This piece closes the front end of a pull-out drive tray and holds the top of its lever's hinge post. In mm: x from centre, y back from the lever's face, z up from the tray's underside.
- Stands on a floor at z 1.8 with 0.15 strip between; 2 mm blind rivets at (±16.1, 10.2). The floor is a 0.7 plate, with a notch right through its right edge, x 34.1 to 35, y 7.9 to 12.1, to key this piece.
- Post: 4.95 journal at (29, 6.2), shoulder at z 9.45, up to 166 N sideways. A spring round it, 7.9 across, pushes on a face at y 14.2.
- Shut lever: inside faces at y 0.8 and z 10.5. It may arrive 0.3 low.
- Lock on the lever: x -34.8 to -21.6, z 2.5 to 8.8.
- Drive begins at y 15.15; air must reach it, also through a channel 45 wide below it.
- Five spring fingers, 2.3 wide at 6.25 pitch, rise through the top, y 5.4 to 12.6.
- Yearly need: 50,000.

I bend the frame from one 0.7 mm strip of S355 in a progressive die and zinc plate it. The top lies at z 10.2, 0.3 under the lever's flange. Its front left corner leans down by 9°, so a sagging lever rides up instead of butting.

The front wall is only 36 wide, which leaves the left for the lock and the right for the hinge spring. The rear wall's back is at y 14.9, 0.25 ahead of the drive, and its inner face takes the spring's leg. The wall is cut away up to z 3.7 across the 45 mm channel, and ten vents of 4 x 3 sit above. Two feet, 4 wide, turn forward from it to the rivets.

The post's hole is shaved to 5.0. Even if the frame took all 166 N, the bearing pressure would be 166 / (5 x 0.7) = 47 MPa. The window for the fingers ends in slots 2.9 wide, which leave 0.3 a side.

The part in FreeCAD (millimetres):

```python
"""Frame."""

from math import cos, radians, sin, tan
import FreeCAD as App
import Part
from FreeCAD import Vector

WIDTH = 70
HEIGHT = 11.3
SIDE = WIDTH / 2
T, BEND_R = 0.7, 0.6  # sheet and inside radius of plate and frame
LEVER_T = 0.8
BEND = BEND_R + T
PLAY = 0.3  # between the lever and what it closes over
INSIDE = LEVER_T + PLAY
LAND = INSIDE + T  # the face that the drive lies on
ROOF = HEIGHT - INSIDE  # the frame's top face
PIVOT_X, PIVOT_Y, PIVOT_HOLE = 29, 6.2, 5
OPEN = 52  # the lever's swing
CHANNEL_W = 45
NOSE_Y = LEVER_T + 0.1  # the closed lever stops here
HINGE_Y = LEVER_T + 0.5  # plate and frame stand back where the lever sweeps round them
NOSE = [(-SIDE, 2.4, 0.8), (-26.3, NOSE_Y, 6)]  # front left corner of plate and frame: x, y, radius
RAMP_Y, RAMP = 3.4, 9  # both noses lean inward from here and lead the lever's lobes on
FRONT_Y, FRONT_W, FRONT_DEPTH = 1.8, 36, 7.3
REAR_Y, RELIEF = 14.9, 1
OPENING_X, OPENING_Z, OPENING_L, OPENING_H = 7.7, 6.2, 13.5, 3.4
SIGHT_X, SIGHT_Y, SIGHT_D = -26, 9.8, 4.2  # the round hole in the top
NOTCH_LEFT, NOTCH_RIGHT, NOTCH_REAR = (-31.8, 10.3), (33.2, 11.1), 12.8
WALL_Y = PIVOT_Y + ((SIDE - PIVOT_X) * sin(radians(OPEN)) - (PIVOT_Y - LEVER_T - PLAY / 2)) / cos(radians(OPEN))  # the side wall ends just behind the open lever
CORNER_H = 6.3  # the side wall runs on to the rear wall, below its bend
TENON_Y, TENON_L = 10, 4  # keys the side wall into the plate's edge
TAB_Y, TAB_DEPTH = 11.1, 2.2  # the tabs between the fingers
GRILLE_N, GRILLE_PITCH, GRILLE_Z, GRILLE_SIZE = 10, 6, 6.2, (4, 3)  # vents in the rear wall
DUCT_TOP = 3.7  # the rear wall is open below this, right across the channel
FOOT_W, FOOT_L = 4, 7.2
RIVET_X = 16.1
RIVET_Y = 10.2
FOOT_HOLE = 2.1
CLIP_T = 0.15
FINGER_N = 5
FINGER_PITCH = 6.25
FINGER_SLOT, SLOT_FRONT, SLOT_REAR = 2.9, 5, 12.8
FINGER_XS = [(i - (FINGER_N - 1) / 2) * FINGER_PITCH for i in range(FINGER_N)]
RIVETS = [(-RIVET_X, RIVET_Y), (RIVET_X, RIVET_Y)]


def rounded(*corners):
    """A face from its corners: (x, y), or (x, y, radius)."""
    points = [Vector(c[0], c[1], 0) for c in corners]
    spans = []
    for i, corner in enumerate(corners):
        p = points[i]
        if len(corner) == 2:
            spans.append([p])
            continue
        radius = corner[2]
        before = (points[i - 1] - p).normalize()
        after = (points[(i + 1) % len(points)] - p).normalize()
        half = before.getAngle(after) / 2
        reach = radius / tan(half)
        middle = p + (before + after).normalize() * (radius / sin(half) - radius)
        spans.append([p + before * reach, middle, p + after * reach])
    edges = []
    for i, span in enumerate(spans):
        edges.append(Part.LineSegment(spans[i - 1][-1], span[0]).toShape())
        if len(span) == 3:
            edges.append(Part.Arc(*span).toShape())
    return Part.Face(Part.Wire(edges))


def rounded_rect(x, y, length, width, radius):
    """A rectangular face with round corners, centred on x, y."""
    x1, x2, y1, y2 = x - length / 2, x + length / 2, y - width / 2, y + width / 2
    return rounded((x1, y1, radius), (x2, y1, radius), (x2, y2, radius), (x1, y2, radius))


def in_top(face):
    """A face made as thick as the sheet, level with the top."""
    return face.translated(Vector(0, 0, ROOF - T)).extrude(Vector(0, 0, T))


def in_wall(face, y):
    """A face stood upright and made as thick as the sheet, from y to the rear."""
    upright = face.rotated(Vector(0, 0, 0), Vector(1, 0, 0), 90)
    return upright.translated(Vector(0, y, 0)).extrude(Vector(0, T, 0))


def flange(width, depth):
    """A square bend with its leg. It leaves the sheet's top face at the origin along +y and turns down."""
    mid = sin(radians(45))
    x = -width / 2
    a = Vector(x, 0, -T)
    b = Vector(x, 0, 0)
    c = Vector(x, BEND, -BEND)
    d = Vector(x, BEND, -depth)
    e = Vector(x, BEND_R, -depth)
    f = Vector(x, BEND_R, -BEND)
    outline = Part.Wire([
        Part.LineSegment(a, b).toShape(),
        Part.Arc(b, Vector(x, BEND * mid, BEND * mid - BEND), c).toShape(),
        Part.LineSegment(c, d).toShape(),
        Part.LineSegment(d, e).toShape(),
        Part.LineSegment(e, f).toShape(),
        Part.Arc(f, Vector(x, BEND_R * mid, BEND_R * mid - BEND), a).toShape(),
    ])
    return Part.Face(outline).extrude(Vector(width, 0, 0))


def frame_nose():
    """The top's front left corner, bent down as a ramp."""
    edge, back = -FRONT_W / 2 - RELIEF, BEND * sin(radians(RAMP)) + 0.05
    corners = [(x, y + back, r) for x, y, r in [*NOSE, (edge, NOSE_Y, 0.4)]]
    axis = Vector(0, RAMP_Y, ROOF - BEND)
    nose = in_top(rounded(*corners, (edge, RAMP_Y), (-SIDE, RAMP_Y))).rotated(axis, Vector(1, 0, 0), RAMP)
    section = Part.Face(Part.makePolygon([
        Vector(-SIDE, RAMP_Y, ROOF - T),
        Vector(edge, RAMP_Y, ROOF - T),
        Vector(edge, RAMP_Y, ROOF),
        Vector(-SIDE, RAMP_Y, ROOF),
        Vector(-SIDE, RAMP_Y, ROOF - T),
    ]))
    bend = section.revolve(axis, Vector(1, 0, 0), RAMP)
    return nose.fuse(bend)


pivot = PIVOT_HOLE

wall, front, rear, side, sole = ROOF - LAND, FRONT_Y + BEND, REAR_Y - BEND, SIDE - BEND, LAND + CLIP_T
(left_x, left_y), (right_x, right_y) = NOTCH_LEFT, NOTCH_RIGHT
tab_xs, tab_w = [x + FINGER_PITCH / 2 for x in FINGER_XS[:-1]], FINGER_PITCH - FINGER_SLOT

frame = in_top(
    rounded((-SIDE, RAMP_Y), (-FRONT_W / 2, RAMP_Y), (-FRONT_W / 2, HINGE_Y), (right_x, HINGE_Y, 3.9), (right_x, WALL_Y), (side, WALL_Y), (side, right_y),
            (right_x, right_y, 0.4), (right_x, NOTCH_REAR, 0.4), (SIDE, NOTCH_REAR), (SIDE, rear), (-SIDE, rear),
            (-SIDE, NOTCH_REAR), (left_x, NOTCH_REAR, 0.5), (left_x, left_y, 0.5), (-SIDE, left_y, 0.8))
)
frame = frame.cut(Part.makeBox(FRONT_W + 2 * RELIEF, front, T, Vector(-FRONT_W / 2 - RELIEF, 0, ROOF - T)))
for x, y in [(-(FRONT_W + RELIEF) / 2, RAMP_Y), ((FRONT_W + RELIEF) / 2, front)]:
    frame = frame.cut(Part.makeCylinder(RELIEF / 2, T, Vector(x, y, ROOF - T)))

# window for the fingers
window = in_top(
    rounded_rect(0, (SLOT_FRONT + TAB_Y + BEND) / 2, 2 * FINGER_XS[-1] + FINGER_SLOT, TAB_Y + BEND - SLOT_FRONT, 0.4)
)
frame = frame.cut(window)
for x in FINGER_XS:
    slot = in_top(rounded_rect(x, (SLOT_FRONT + SLOT_REAR) / 2, FINGER_SLOT, SLOT_REAR - SLOT_FRONT, 0.4))
    frame = frame.cut(slot)
frame = frame.cut(Part.makeCylinder(SIGHT_D / 2, T, Vector(SIGHT_X, SIGHT_Y, ROOF - T)))
frame = frame.cut(Part.makeCylinder(pivot / 2, T, Vector(PIVOT_X, PIVOT_Y, ROOF - T)))

origin, up = Vector(0, 0, 0), Vector(0, 0, 1)
parts = [
    frame_nose(),
    flange(FRONT_W, FRONT_DEPTH).rotated(origin, up, 180).translated(Vector(0, front, ROOF)),
    flange(WIDTH, wall).translated(Vector(0, rear, ROOF)),
    flange(right_y - WALL_Y, wall).rotated(origin, up, -90).translated(Vector(side, (right_y + WALL_Y) / 2, ROOF)),
]

# the side wall runs on to close the corner
corner_l = REAR_Y - T - PLAY - right_y
parts.append(Part.makeBox(T, corner_l, CORNER_H, Vector(SIDE - T, right_y, LAND)))
parts.append(Part.makeBox(T, TENON_L, T, Vector(SIDE - T, TENON_Y - TENON_L / 2, LAND - T)))

for x in tab_xs:
    parts.append(flange(tab_w, TAB_DEPTH).rotated(origin, up, 180).translated(Vector(x, TAB_Y + BEND, ROOF)))
frame = frame.multiFuse(parts).removeSplitter()

for x in (-OPENING_X, OPENING_X):
    frame = frame.cut(in_wall(rounded_rect(x, OPENING_Z, OPENING_L, OPENING_H, 0.3), FRONT_Y))

# the duct between and beside the feet, and the vents
foot_top = sole + BEND
foot_in, foot_out = RIVET_X - FOOT_W / 2, RIVET_X + FOOT_W / 2
duct = in_wall(
    rounded((-CHANNEL_W / 2, 0), (-CHANNEL_W / 2, DUCT_TOP, 0.5),
            (-foot_out, DUCT_TOP, 0.4), (-foot_out, foot_top), (-foot_in, foot_top), (-foot_in, DUCT_TOP, 0.4),
            (foot_in, DUCT_TOP, 0.4), (foot_in, foot_top), (foot_out, foot_top), (foot_out, DUCT_TOP, 0.4),
            (CHANNEL_W / 2, DUCT_TOP, 0.5), (CHANNEL_W / 2, 0)),
    REAR_Y - T,
)
frame = frame.cut(duct)
for i in range(GRILLE_N):
    x = (i - (GRILLE_N - 1) / 2) * GRILLE_PITCH
    frame = frame.cut(in_wall(rounded_rect(x, GRILLE_Z, *GRILLE_SIZE, 1), REAR_Y - T))

feet = [
    flange(FOOT_W, FOOT_L).rotated(origin, Vector(1, 0, 0), -90).translated(Vector(x, REAR_Y, foot_top))
    for x, _ in RIVETS
]
frame = frame.multiFuse(feet)
for x, y in RIVETS:
    frame = frame.cut(Part.makeCylinder(FOOT_HOLE / 2, T, Vector(x, y, sole)))

result = frame.removeSplitter()
Part.show(result)
```
